Design the piece that closes the back of a robot's turning turret, carries its circuit board and gives the two side covers something to screw to. Heights are above the bench, other sizes from the turning axis, in mm.

- Turret floor: rear edge 57 behind, M4 threads at 22 each side, 52 high.
- Board: 124 × 72, centred 134 high, with M3 fixings at ±57 across and ±31 up and down; it needs 6 mm of air behind it.
- Side covers: inner faces 83 each side, from 40 high. Each brings three M3 screws from outside: 42 behind at 103 and 145 high, and 19 forward at 145 high.
- Their roof's underside is 176 high, and slopes at 45° down to the sides from about 62 out.

Loads are light: the board, its plugs being pulled, and covers taken off often. Dry room, 400 a year.

One folded sheet can do all three jobs. I use 5052, 1.5 mm thick, which bends well: a back 166 mm wide, with a flange 23 mm deep turned forward at each side. The flanges lie against the covers and take their two rear screws.

The third screw sits 19 mm in front of the axis, far beyond the flange. A full-depth side would only double the cover, so a narrow ear 17 mm high runs forward from each flange's top.

M3 would find only three threads in this sheet, and the covers come off often. The cover screws and the board's standoffs therefore get 4.2 mm holes for clinched fasteners. Two 4.5 mm holes take the floor's screws.

Above the flanges the back continues as a flat gable with 45° corners. It stops 0.5 mm under the roof and about 1 mm from its slopes, so it needs no further bends. The blank is cut by laser, folded twice and powder coated black, with the clinch holes masked.

CAD program (build123d, mm):

```python
"""Rear panel. Closes the turret behind; it carries the board, and its flanges take the covers' screws."""

from math import acos, sin, tan
from build123d import *

def corners(x, y):
    return [(-x, -y), (x, -y), (x, y), (-x, y)]


CLEAR = {2: 2.4, 2.5: 2.9, 3: 3.4, 4: 4.5, 5: 5.5, 6: 6.6}  # clearance holes, ISO 273
FLOOR_Z, FLOOR_T = 47, 10
FLOOR_REAR = 57
COVER_T = 1.5
COVER_HALF, COVER_FACET = 84.5, 22
COVER_IN = COVER_HALF - COVER_T
COVER_REAR = FLOOR_REAR + COVER_T
COVER_Z = 40
ROOF_Z = 177.5
REAR_SCREWS = ((42, 103), (42, 145), (-19, 145))  # y and z
PANEL_FLANGE, PANEL_SCREW_X = 23, 22
BOARD_Z = 134
BOARD_HOLES = corners(57, 31)
CLINCH_HOLE = 4.2
X, Y, Z = Vector(1, 0, 0), Vector(0, 1, 0), Vector(0, 0, 1)


def outline(points, plane=Plane.XY):
    """A polygon through (x, y) or (x, y, corner radius)."""
    ends, count = [], len(points)
    for k, point in enumerate(points):
        here, before, after = (Vector(*points[i % count][:2]) for i in (k, k - 1, k + 1))
        back, on, radius = (before - here).normalized(), (after - here).normalized(), point[2] if len(point) > 2 else 0
        half = acos(max(-1, min(1, back.dot(on)))) / 2
        reach = radius / tan(half)
        middle = here + (back + on).normalized() * (radius / sin(half) - radius) if radius else None
        ends.append((here + back * reach, middle, here + on * reach))
    with BuildSketch(plane) as sketch:
        with BuildLine():
            for k, (start, middle, end) in enumerate(ends):
                if middle is not None:
                    ThreePointArc(start, middle, end)
                if (ends[(k + 1) % count][0] - end).length > 1e-6:
                    Line(end, ends[(k + 1) % count][0])
        make_face()
    return sketch.sketch


def strip(path, thickness, radius, plane):
    """The section of a bent sheet that lies to the left of the path; radius is that of the insides of its bends."""
    points = [Vector(*p) for p in path]
    ways = [(b - a).normalized() for a, b in zip(points, points[1:])]
    near, far = [], []
    for point, way_in, way_out in zip(points, [ways[0], *ways], [*ways, ways[-1]]):
        turn = way_in.cross(way_out).Z
        radii = (0, 0) if abs(turn) < 1e-9 else (radius + thickness, radius) if turn > 0 else (radius, radius + thickness)
        across = point + Z.cross(way_in + way_out) * (thickness / (1 + way_in.dot(way_out)))
        near.append((point.X, point.Y, radii[0]))
        far.append((across.X, across.Y, radii[1]))
    return outline(near + far[::-1], plane)


def holes(points, into, diameter, depth, lead=0, far_lead=0, counterbore=None):
    """Holes that start at the points and run along into."""
    r = diameter / 2
    mouth = [(counterbore[0] / 2, 0), (counterbore[0] / 2, counterbore[1]), (r, counterbore[1])] if counterbore else [(r + lead, 0), (r, lead)] if lead else [(r, 0)]
    end = [(r, depth - far_lead), (r + far_lead, depth)] if far_lead else [(r, depth)]
    cutter = Solid.revolve(outline([(0, 0), *mouth, *end, (0, depth)], Plane.XZ).face(), 360, Axis.Z)
    with Locations(*[Plane(p, z_dir=into) for p in points]):
        add(cutter, mode=Mode.SUBTRACT)


def side_plane(x):
    """Forward and up, at x."""
    return Plane((x, 0, 0), x_dir=-Y, z_dir=-X)


eave, top, flat = ROOF_Z - COVER_FACET - 2, ROOF_Z - COVER_T - 0.5, COVER_IN - 2 * COVER_T
with BuildPart() as panel:
    channel = [(COVER_IN, COVER_REAR - PANEL_FLANGE), (COVER_IN, COVER_REAR), (-COVER_IN, COVER_REAR), (-COVER_IN, COVER_REAR - PANEL_FLANGE)]
    extrude(strip(channel, COVER_T, COVER_T, Plane.XY.offset(COVER_Z)), eave - COVER_Z, dir=Z)
    gable = [(flat, eave), (flat, eave + 3), (flat - top + eave + 3, top)]
    extrude(outline(gable + [(-x, z) for x, z in gable[::-1]], Plane.XZ.offset(-COVER_REAR)), COVER_T, dir=-Y)
    holes([(x, COVER_REAR, BOARD_Z + z) for x, z in BOARD_HOLES], -Y, CLINCH_HOLE, COVER_T)
    tip, low = 8 - REAR_SCREWS[-1][0], 2 * REAR_SCREWS[-1][1] - eave
    for side in (-1, 1):
        ear = [(PANEL_FLANGE - COVER_REAR, low), (tip, low, 4), (tip, eave, 4), (PANEL_FLANGE - COVER_REAR, eave)]
        extrude(outline(ear, side_plane(side * COVER_IN)), COVER_T, dir=X * -side)
        holes([(side * COVER_IN, y, z) for y, z in REAR_SCREWS], X * -side, CLINCH_HOLE, COVER_T)
        holes([(side * PANEL_SCREW_X, COVER_REAR, FLOOR_Z + FLOOR_T / 2)], -Y, CLEAR[4], COVER_T)

result = panel.part
```
